Between a round forearm cuff and the square tube that carries it there is a gap of 2 mm, which this part fills so that the screws can be tightened. The cuff is 55 mm wide and covered in leather; the tube is 25 mm square with a 21 mm flat face and runs along the cuff's width. Two M6 screws, 40 mm apart and centred on the cuff, pass through at 1.5 N m each, and the arm's push puts about 210 N on the pair. Eight a year are needed, for dry use beside a costume.

A 2 mm gap is a stock sheet thickness, so the part is a flat strip of S235, laser-cut, tumbled and zinc-plated. Steel keeps its thickness under the screws, where a soft packing would creep and let them slacken.

The strip is 20 mm wide, so it lies wholly on the tube's 21 mm flat and no edge stands out over the rounded corners, which curve away from it. Its 55 mm length backs the cuff from edge to edge. Two 6.6 mm holes, 40 mm apart, clear the M6 screws and leave 4.2 mm of metal to each end. They also locate the strip, so it needs no glue. The outer corners are rounded to 2 mm, because the strip lies against leather.

The model, in build123d:

```python
"""Cuff shim. Y runs along the tube that it lies on."""

from build123d import *

M6_HOLE = 6.6
SHIM_RING = 1
DRY_FLANGE = 1
LINK_GAP = DRY_FLANGE + SHIM_RING  # between two moving tubes of the arm at a pivot; the cuff stands as far from its tube
PLATE_CORNER = 2
FOREARM_CUFF_SCREWS = 40
CUFF_SHIM, CUFF_SHIM_WIDTH = LINK_GAP, 20  # thickness, which fills the gap between the cuff and the square tube, and width
CUFF_WIDTH = 55

with BuildPart() as strip:
    with BuildSketch():
        RectangleRounded(CUFF_SHIM_WIDTH, CUFF_WIDTH, PLATE_CORNER)
    extrude(amount=CUFF_SHIM)
    with GridLocations(0, FOREARM_CUFF_SCREWS, 1, 2):
        Hole(M6_HOLE / 2)

result = strip.part
```
